The suction fan of a robot vacuum cleaner needs a front that closes its spiral housing and leads air in from the dust bin; 100,000 a year. With the origin on the fan's axis in the plane of the housing's open face, x to the right and y up as seen from the bin, the housing's 1.5 mm wall follows a spiral of 23.5 to 29 mm inside radius with an outlet to the right at x = 30, and has bosses with 1.7 mm pilot holes at (−27, 16), (−21.5, −22.5) and (27.6, 4); a 44 mm impeller with open blades turns at 18,000 rpm, 0.7 mm behind that plane. The bin's wall crosses the axis 8.9 mm ahead, leans 3° toward the fan at the top and has a 28 mm hole, round which a foam ring of 28 × 38 mm must be squeezed to 2.8 mm, and with the bin out no finger may reach the blades.

The blades have no front disc of their own, so the cover's flat back has to act as their shroud, and it stays plain and smooth there. I mould it in ABS as a 1.5 mm plate in the housing's outline, with three lugs for small screws.

A round spigot, 38.4 mm across, brings the foam's seat to 8.9 − 2.8 = 6.1 mm ahead of the housing. Its end is cut at 3°, parallel to the bin, so the foam is squeezed evenly and the spigot is a little shorter at the top.

Between the 26.3 mm eye and the spigot's outside there would be 6 mm of solid plastic, which would sink and warp the plate. A groove from the front leaves two rings of about 1.6 and 2.3 mm, and the foam bridges them. Five upright bars, 1 mm thick and 3.5 mm deep, stand at x = 0, ±4.5 and ±9 mm, each ending in the inner ring, and divide the eye into gaps of about 3.5 mm. The blades turn 3.5 + 0.7 = 4.2 mm behind the bars' front, and ISO 13857 asks for 2 mm behind a slot of up to 4 mm. Two bars of 1.5 mm would leave gaps of just under 8 mm, and these don't keep a finger out: the standard asks for 20 mm behind a slot of 6 to 8 mm, and a small child's finger of 5.6 mm goes right through. A small child's finger is still to be tested on the five bars. Everything draws along the fan's axis, so the mould needs no slide.

The model, in FreeCAD:

```python
"""Fan cover. Its origin is on the fan's axis, 15.8 mm behind the housing's open face, which lies at z = VOLUTE_H; z points to the bin.
FAN_Y, FAN_Z and the bin's measures are places in the robot, with y to the rear and z up."""

import math
import FreeCAD as App
import Part
from FreeCAD import Vector

THIN = 1.5
DRAFT = 1.0
SHUT_DRAFT = 3.0
SMALL_CLEAR = 2.4
GASKET_GAP = 2.8
BIN_REAR = 60
BIN_Z = 19
FAN_Y = 85.8
FAN_Z = 40
VOLUTE_H = 15.8
IMPELLER_D = 44
EYE_D = 26
FAN_SCREWS = [(-27, 16), (-21.5, -22.5), (27.6, 4)]
OUTLET_LIP = (30, 12.5)


def tan(degrees):
    return math.tan(math.radians(degrees))


def polar(r, degrees, at=(0, 0)):
    return Vector(at[0] + r * math.cos(math.radians(degrees)), at[1] + r * math.sin(math.radians(degrees)), 0)


def hull(*circles):
    """The taut outline round circles (x, y, r), given anticlockwise."""
    pairs = list(zip(circles, [*circles[1:], circles[0]]))
    ways = [math.degrees(math.atan2(b[1] - a[1], b[0] - a[0]) - math.acos((a[2] - b[2]) / math.dist(a[:2], b[:2]))) for a, b in pairs]
    edges = []
    for (a, b), before, way in zip(pairs, [ways[-1], *ways], ways):
        middle = before + (way - before) % 360 / 2
        edges.append(Part.Arc(polar(a[2], before, a), polar(a[2], middle, a), polar(a[2], way, a)).toShape())
        edges.append(Part.makeLine(polar(a[2], way, a), polar(b[2], way, b)))
    return Part.Face(Part.Wire(edges))


def plate(face):
    face.translate(Vector(0, 0, VOLUTE_H))
    return face.extrude(Vector(0, 0, THIN))


def peg(d, z0, z1):
    """A round boss that is d across at its free end z1, above z0."""
    return Part.makeCone(d / 2 + (z1 - z0) * tan(DRAFT), d / 2, z1 - z0, Vector(0, 0, z0))


def pin(d, z0, z1):
    """A round that is d across at z0 and narrows down to z1."""
    return Part.makeCone(d / 2 - (z0 - z1) * tan(DRAFT), d / 2, z0 - z1, Vector(0, 0, z1))


def scroll():
    """The spiral that widens clockwise from its tongue to the outlet on top."""
    r = lambda a: IMPELLER_D / 2 + 1.5 + 5.5 * (45 - a) / 315 + THIN
    mouth = OUTLET_LIP[0]
    start = Vector(mouth, r(-270), 0)
    end = Vector(0, r(-270), 0)
    edges = [Part.makeLine(start, end)]
    tangent = Vector(-1, 0, 0)
    for a in (-165, -60, 45 - 7 * THIN):
        # each arc leaves along the tangent of the one before
        target = polar(r(a), a)
        chord = target - end
        length = chord.Length
        chord = chord * (1 / length)
        along = tangent.dot(chord)
        middle = end + (tangent + chord) * (length / 2 / (1 + along))
        edges.append(Part.Arc(end, middle, target).toShape())
        tangent = chord * (2 * along) - tangent
        end = target
    lip = Vector(mouth, OUTLET_LIP[1] - THIN / math.cos(math.radians(20)), 0)
    edges += [Part.makeLine(end, lip), Part.makeLine(lip, start)]
    return Part.Face(Part.Wire(edges))


def make_bar(x):
    length = 2 * math.sqrt((EYE_D / 2 + 1) ** 2 - x * x)
    height = 3.5
    inset = height * tan(DRAFT)
    bar = Part.makeWedge(-0.5, 0, -length / 2, -length / 2 + inset, -0.5 + inset,
                         0.5, height, length / 2, length / 2 - inset, 0.5 - inset)
    bar.rotate(Vector(0, 0, 0), Vector(1, 0, 0), 90)
    bar.translate(Vector(x, 0, VOLUTE_H))
    return bar


SPIGOT_Z = FAN_Y - (BIN_REAR + (FAN_Z - BIN_Z) * tan(SHUT_DRAFT)) - GASKET_GAP


def make_fan_cover():
    """Its flat back is the impeller's shroud; its spigot is cored from the front and ends parallel to the bin's wall"""
    top = SPIGOT_Z + 2
    back = VOLUTE_H + THIN
    groove = pin(EYE_D + 9.4, top, back).cut(peg(EYE_D + 4.6, back, top))

    above = Part.makeBox(60, 60, 10, Vector(-30, -30, 0))
    above.Placement = App.Placement(Vector(0, 0, SPIGOT_Z), App.Rotation(Vector(1, 0, 0), -SHUT_DRAFT))
    spigot = peg(EYE_D + 12.4, back, top).cut(above)

    lugs = [plate(hull((x, y, 2.9), (0.7 * x, 0.7 * y, 3))) for x, y in FAN_SCREWS]
    p = plate(scroll()).multiFuse([spigot] + lugs).removeSplitter()
    p = p.cut(groove)
    p = p.cut(pin(EYE_D + 0.3, top, VOLUTE_H))
    bars = [make_bar(x) for x in (-9, -4.5, 0, 4.5, 9)]  # they end in the inner ring
    p = p.multiFuse(bars).removeSplitter()  # keep a finger out while the bin is away
    for x, y in FAN_SCREWS:
        p = p.cut(Part.makeCylinder(SMALL_CLEAR / 2, THIN, Vector(x, y, VOLUTE_H)))
    return p.removeSplitter()


result = make_fan_cover()
Part.show(result)
```
